The upper run of a rubber track rests on a small roller with two 6001 ball bearings (12 × 28 × 8 mm) on a fixed 12 mm axle. Something must keep the two inner rings apart when the axle's end screws are tightened.

Requirements:
- The outer rings seat against shoulders 8 mm apart in the roller.
- Between the shoulders the roller's bore is 22 mm, and it turns while this part stands still.
- The inner rings measure 17.1 mm across their outside.
- The M6 end screws can press with up to 9 kN if the whole clamp load goes through the rings.
- The part slides onto the axle by hand.
- It sits behind sealed bearings, with some damp.
- 600 a year.

The length decides whether the bearings run freely. It is 8 mm, the same as the distance between the outer rings' shoulders, so tightening the screws does not push the balls sideways.

A 12.2 mm bore slips over the axle. The 16 mm outside stays within the inner ring's 17.1 mm, so the sleeve touches neither seal nor outer ring, and it leaves 3 mm to the turning roller.

With 0.3 mm chamfers, each end face bears between 12.8 and 15.4 mm diameter, or 58 mm². The full 9 kN gives 156 MPa, which S235 carries without yielding.

It is drilled and parted from bar in one chucking, so both faces come out square to the bore. Zinc plating keeps the damp off.

The part in CadQuery (millimetres):

```python
"""Carrier sleeve."""

import cadquery as cq

CARRIER_W = 24
CARRIER_BEARING = (12, 28, 8)

bore = CARRIER_BEARING[0] + 0.2
outside = 16
length = CARRIER_W - 2 * CARRIER_BEARING[2]
edge = 0.3

result = (
    cq.Workplane("XY")
    .circle(outside / 2)
    .circle(bore / 2)
    .extrude(length)
    .faces("<Z or >Z")
    .edges()
    .chamfer(edge)
)
```
